The right side of a shredder's hopper is a box that holds an air cylinder, and fitters need it open for service. Positions are from the rotor's axis (rear, up) and from the machine's middle. The box's edge runs through (1625, 985), (−527, 985), (−527, 940), (−148, 263) and (115, 118), then rises to the rear at 19.5° just above the seam between hopper and chamber. Twelve M8 threads lie in a frame whose face is 882 from the middle, and five M6 threads in a lower flange at 799, in a row 8 below the seam. The cylinder moves out to 870. Below the seam stand the chamber's covers, their faces at 790, and dust must not blow out between. Ahead of them the cover of the rotor's bearing, 290 across and centred on the rotor's axis, stands out to 823. The hopper tilts back by up to 35° about (1235, 470). Forty a year.

A cover that only keeps hands and dust away can be 3 mm S235, cut by laser, folded and powder coated. One sheet closes the whole side. It lies on the frame from 882 to 885, so the cylinder passes 12 behind it.

At the bottom the sheet must come in to the flange at 799. Two folds take it there over a sloping strip, and a third surface hangs down as a skirt with its outer face at 802. The skirt reaches 32 below the seam and stays outside the chamber's covers, so the seam is hidden and the hopper can still move. The bearing's cover stands out further than the skirt, so the skirt's front end is cut at a slant, from (135, 88) to (84, 136). It passes 156.6 from the rotor's axis, 11.6 clear of the cover, and moves away from it as the hopper tilts back.

Twelve 9 mm and five 6.6 mm holes take the screws. With these out, the panel draws off sideways. It weighs 33 kg and nothing else carries it, so two fitters must hold it while the last screws come out.

CAD program (FreeCAD, mm):

```python
"""Side panel."""

import math
import FreeCAD as App
import Part
from FreeCAD import Vector


def sin(angle):
    return math.sin(math.radians(angle))


def cos(angle):
    return math.cos(math.radians(angle))


def tan(angle):
    return math.tan(math.radians(angle))


RIGHT = Vector(1, 0, 0)
VALLEY = (115, 115)
SLOPE = 19.5
CLEAR = {4: 4.5, 5: 5.5, 6: 6.6, 8: 9, 10: 11, 12: 13.5, 16: 17.5, 20: 22, 24: 26}
BEND = 1.5  # inner bend radius, in thicknesses


def parting(y, above=0):
    """The point at y that lies so far above the line of the seam as it rises to the rear, measured square to it."""
    return y, VALLEY[1] + (y - VALLEY[0]) * tan(SLOPE) + above / cos(SLOPE)


def station(y, above=0):
    """Where that point lies along the normal of PARTING."""
    return -(y - VALLEY[0] + above * sin(SLOPE)) / cos(SLOPE)


PARTING = App.Placement(Vector(0, *VALLEY), App.Rotation(RIGHT, 90 + SLOPE))
SILL_Y, SILL_Z, TAIL_Y, BOX_X = -527, 985, 1625, 885
SKIN_T = 3
BOX_OUT = BOX_X - SKIN_T
CREASE = 80
SKIRT_X = 802
SKIRT_TOP = 30
SKIRT_FOOT = -32
SKIRT_FRONT = 135
BOX_NOSE = [(SILL_Y, SILL_Z), (SILL_Y, 940), (-148, 263)]
CREASE_Y, SKIRT_TOP_Y = 24, 84  # where the panel's two folds meet the box's underside
PANEL_HOLES = [(-490 + 298 * k, SILL_Z - 20) for k in range(8)] + [(-392, 741), (-268, 520), (-144, 298), (25, 205)]
RIGHT_SKIRT = [Vector(SKIRT_X, *parting(170 + 300 * k, -8)) for k in range(5)]


def fold(plane, points, t, ends):
    """The flats and bends of a folded sheet. Its face follows the points on the plane, with the metal to the left.
    ends: (from, to) along the plane's normal for each point."""
    corners, normal = [Vector(x, y, 0) for x, y in points], Vector(0, 0, 1)
    ways = [(b - a).normalize() for a, b in zip(corners, corners[1:])]
    turns = [0, *(math.degrees(math.atan2(a.cross(b).dot(normal), a.dot(b))) for a, b in zip(ways, ways[1:])), 0]
    radii = [math.copysign((BEND + (turn > 0)) * t, turn) for turn in turns]
    setbacks = [radius * tan(turn / 2) for radius, turn in zip(radii, turns)]
    flats = []
    for k, way in enumerate(ways):
        length = (corners[k + 1] - corners[k]).Length
        flats.append([(corners[k] + way * s, *(a + (b - a) * s / length for a, b in zip(ends[k], ends[k + 1])))
                      for s in (setbacks[k], length - setbacks[k + 1])])
    pieces = []
    for k, ((a, a0, a1), (b, b0, b1)) in enumerate(flats):
        left = normal.cross(ways[k])
        corner = a + normal * a0
        wire = Part.makePolygon([corner, b + normal * b0, b + normal * b1, a + normal * a1, corner])
        pieces.append(Part.Face(wire).extrude(left * t))
        turn = turns[k + 1]
        if turn:
            low = b + normal * max(b0, flats[k + 1][0][1])
            high = b + normal * min(b1, flats[k + 1][0][2])
            wire = Part.makePolygon([low, high, high + left * t, low + left * t, low])
            pieces.append(Part.Face(wire).revolve(b + left * radii[k + 1], normal * turn, abs(turn)))
    return [piece.transformed(plane.toMatrix()) for piece in pieces]


def side_panel():
    rows = [(SKIRT_X, SKIRT_FOOT, SKIRT_FRONT), (SKIRT_X, SKIRT_TOP, SKIRT_TOP_Y), (BOX_X, CREASE, CREASE_Y), (BOX_X, CREASE + 10, CREASE_Y)]
    folded = fold(PARTING, [(x, h) for x, h, _ in rows], SKIN_T, [(station(TAIL_Y, h), station(y, h)) for _, h, y in rows])

    rounded = [(TAIL_Y, SILL_Z), *BOX_NOSE]
    points = [*rounded, parting(CREASE_Y - 6, CREASE + 6), parting(TAIL_Y, CREASE + 6)]
    wire = Part.makePolygon([Vector(BOX_OUT, y, z) for y, z in points + points[:1]])
    skin = Part.Face(wire).extrude(RIGHT * SKIN_T)
    middles = [Vector(BOX_OUT + SKIN_T / 2, y, z) for y, z in rounded]
    skin = skin.makeFillet(10, [e for e in skin.Edges if any((e.CenterOfMass - m).Length < 0.01 for m in middles)])
    skin = skin.cut([Part.makeCylinder(CLEAR[8] / 2, SKIN_T, Vector(BOX_OUT, y, z), RIGHT) for y, z in PANEL_HOLES])

    return skin.multiFuse(folded).removeSplitter()


holes = [Part.makeCylinder(CLEAR[6] / 2, SKIN_T, place, RIGHT * -1) for place in RIGHT_SKIRT]

result = side_panel().cut(holes)
Part.show(result)
```
